- Closes the front of a 7 bar air cylinder and guides the piston rod.
- Measure z from the joint between housing and cylinder, positive into the cylinder (mm).
- Housing side: hole 32 dia, 11 deep. The rod's 24 dia clevis comes back to z −10.
- Cylinder side: recess 54 dia × 3, then a 51.5 dia bore, with a cone from 52.6 dia at z 3 down to size at z 5 to lead an O-ring in. An air port 8.8 wide enters it at z 13 and must stay open.
- Rod: 16 dia, sliding 15, in a bought bush 22 outside × 12 long.
- The piston's rubber pad, 34 outside and 22 inside, lands at z 12 with up to 1.37 kN.
- If one jaw is blocked alone, its lever pushes the rod's front end sideways with about 0.47 kN, up to 42 mm in front of the bush's middle. The piston's guide ring holds the rod 30 mm behind it, so the bush takes up to about 1.1 kN.
- No air may pass along the rod or round the outside. 400 a year.

This part lines up housing, cylinder and rod, so every diameter shares one axis. It is turned from 6061-T6 bar.

A 3 mm flange sits in the cylinder's recess and is clamped by the joint, which saves screws. The nose reaches 8 mm into the housing and stops 2 mm short of the clevis. The plug runs on to z 12, where its flat face stops the piston's pad.

The bush seat starts at the nose's open end and has a shoulder at z 4. The bush goes in from the dry side, with the rod's O-ring behind it at z 8.

The outer O-ring groove, centred at z 6.8, ends at 8.1, just before the port's edge at 8.6. Beyond z 9.5 the plug is reduced to 47 mm, so that air gets round it when the piston is fully forward.

The part in CadQuery (millimetres):

```python
"""Rod cover."""

import cadquery as cq

EDGE = 0.4  # lead-in of holes, and broken edges
PILOT_D = 32
BORE_LEAD = 0.8
MOUTH_D = 51.5
FLANGE_D, FLANGE_L = 54, 3
NOSE_L, PLUG_L, PLUG_STEP_D, PLUG_STEP_L = 8, 12, 47, 2.5  # air enters round the step
SLIP = 0.05  # off each pilot's diameter
NOSE_D, PLUG_D, COVER_D = PILOT_D - SLIP, MOUTH_D - SLIP, FLANGE_D - 0.2
BUSH_D = 22
BUSH_L = 12
ROD_CLEAR_D = 16.4
COVER_SEAL = (48, 2, 48.3, 2.65, 6.8)  # O-ring bore and cord, groove diameter, width and place
ROD_SEAL = (16, 2.5, 20.3, 3.15, 8)


def turned(outline):
    """A solid of revolution about Z through points (diameter, z)."""
    return (
        cq.Workplane("XZ")
        .polyline([(d / 2, z) for d, z in outline])
        .close()
        .revolve(360, (0, 0, 0), (0, 1, 0))
    )


def groove(outer, root, width, middle):
    """Four points of a turned outline, in rising z."""
    return [(outer, middle - width / 2), (root, middle - width / 2), (root, middle + width / 2), (outer, middle + width / 2)]


nose, plug, flange, seat = NOSE_D, PLUG_D, COVER_D, BUSH_D
outside = [(nose - 2 * BORE_LEAD, -NOSE_L), (nose, BORE_LEAD - NOSE_L), (nose, 0), (flange, 0), (flange, FLANGE_L), (plug, FLANGE_L), *groove(plug, *COVER_SEAL[2:]),
           (plug, PLUG_L - PLUG_STEP_L - EDGE), (plug - 2 * EDGE, PLUG_L - PLUG_STEP_L), (PLUG_STEP_D, PLUG_L - PLUG_STEP_L), (PLUG_STEP_D, PLUG_L)]
inside = [(seat + 2 * EDGE, -NOSE_L), (seat, EDGE - NOSE_L), (seat, BUSH_L - NOSE_L), (ROD_CLEAR_D, BUSH_L - NOSE_L), *groove(ROD_CLEAR_D, *ROD_SEAL[2:]), (ROD_CLEAR_D, PLUG_L)]
cover = turned(outside + inside[::-1])

result = cover
```
